- Job: turns air pressure on one blade into torque for a cam, in a small gripper. 1,200 a year.
- Heights are from the middle of the air chamber, which is 16 mm in diameter and reaches ±4.5.
- Rubber will be moulded round the blade and onto the hub's ends. A fixed seal rubs on the hub at 6.4 mm diameter.
- End walls with 4.9 mm holes span 4.5 to 5.3 each way. O-rings 4.6 × 1 lie between 5.3 and 6.7.
- Ball bearings with 4 mm bore lie from 7.2 to 9.7 each way. The upper one locates the shaft; the lower needs 0.1 float.
- A spacer fills 9.7 to 12.8, and the cam 12.8 to 14.8. The cam's flat is 1.63 from the axis, on the blade's side.
- An M2 bolt, reaching down to 10.3, clamps the cam through a washer.
- Load: 0.6 MPa on the blade, 26 N at 5.6 mm radius, swinging 90° at up to 180 cycles a minute.
- Greased, unoiled air.

Blade, hub and journals are one piece of stainless 303, so no joint between blade and shaft has to carry the torque. It is turned with a collar, and the collar is milled down to the blade.

The blade is 1.4 mm thick and stops 1 mm short of the chamber all round, which leaves room for rubber. Its bending stress at the hub is 26 × 2.4 / (7 × 1.4² / 6) = 27 MPa, even without counting the 1.6 mm root fillets.

The O-rings run on 4.8 mm, which passes the 4.9 mm walls. Short ramps down to 4.5 mm lead the shaft into them. The journals are ground to 3.99 mm, a push fit, so no pressing force crosses the balls. The lower shoulder stands 0.1 mm short of its bearing for the float.

The shaft ends at 14.6 mm, 0.2 mm below the cam's top, so the washer clamps the cam and not the shaft.

The part in CadQuery (millimetres):

```python
"""Vane shaft. Shaft and blade in one; z = 0 is the chamber's middle and the blade points along +x."""

import cadquery as cq

LEAD_IN = 0.3
EDGE = 0.2
PITCH = {1.4: 0.3, 2: 0.4, 2.5: 0.45, 3: 0.5}  # metric coarse threads
CHAMBER_D = 16
CHAMBER_H = 9
CHAMBER_Z = 5.5
CHAMBER_MID = CHAMBER_Z + CHAMBER_H / 2
BEARING_BORE = 4
BEARING_W = 2.5
JOURNAL_D = BEARING_BORE - 0.01  # a push fit, so that no pressing force passes the balls
GLAND_D = 4.8
GLAND_L = 1.4
RAMP_D, RAMP_L = 4.5, 0.4  # leads the shaft into its O-rings
WALL_T = 0.8
BACKUP_T = 0.5
END_FLOAT = 0.1  # at the lower bearing; the upper one locates the shaft
BACKUP_AT = WALL_T + GLAND_L  # from the chamber's end
BEARING_AT = BACKUP_AT + BACKUP_T
BLADE_T, BLADE_INSET, BLADE_ROOT = 1.4, 1, 1.6
HUB_D, HUB_H = 6.4, CHAMBER_H - 2 * BLADE_INSET
SHAFT_FLAT, FLAT_L = 1.6, 2.3  # from the axis
JOINT_BOLT_D = 2
JOINT_BOLT_TAPPED = 5.2
JOINT_BOLT_DRILLED = 6
CAM_T = 2
CAM_Z = 22.8
SHAFT_TOP = CAM_Z + CAM_T - EDGE


def blade(root=BLADE_ROOT):
    sweep = cq.Workplane("XY").circle(CHAMBER_D / 2 - BLADE_INSET).extrude(HUB_H / 2, both=True)
    hub = cq.Workplane("XY").circle(HUB_D / 2).extrude(HUB_H / 2, both=True)
    return (
        cq.Workplane("XY")
        .rect(CHAMBER_D, BLADE_T, centered=(False, True))
        .extrude(HUB_H / 2, both=True)
        .intersect(sweep)
        .union(hub)
        .edges("|Z")
        .filter(lambda e: 0 < e.Center().x < HUB_D / 2)
        .fillet(root)
    )


shoulder = CHAMBER_H / 2 + BEARING_AT
foot, top = -shoulder - BEARING_W, SHAFT_TOP - CHAMBER_MID

shaft = (
    cq.Workplane("XZ")
    .polyline(
        [
            (0, foot),
            (JOURNAL_D / 2 - LEAD_IN, foot),
            (JOURNAL_D / 2, foot + LEAD_IN),
            (JOURNAL_D / 2, END_FLOAT - shoulder),
            (RAMP_D / 2, END_FLOAT - shoulder),
            (GLAND_D / 2, END_FLOAT - shoulder + RAMP_L),
            (GLAND_D / 2, shoulder - RAMP_L),
            (RAMP_D / 2, shoulder),
            (JOURNAL_D / 2, shoulder),
            (JOURNAL_D / 2, top - LEAD_IN),
            (JOURNAL_D / 2 - LEAD_IN, top),
            (0, top),
        ]
    )
    .close()
    .revolve(360, (0, 0, 0), (0, 1, 0))
    .union(blade())
)

flat = cq.Workplane("XY", origin=(SHAFT_FLAT, 0, top - FLAT_L)).box(
    BEARING_BORE, BEARING_BORE, FLAT_L, centered=(False, True, False)
)

result = (
    shaft.cut(flat)
    .faces(">Z")
    .workplane(origin=(0, 0, top))
    .hole(JOINT_BOLT_D - PITCH[JOINT_BOLT_D], JOINT_BOLT_DRILLED)
    .faces(">Z")
    .workplane(origin=(0, 0, top))
    .cskHole(JOINT_BOLT_D, JOINT_BOLT_D + 2 * EDGE, 90, JOINT_BOLT_TAPPED)
)
```
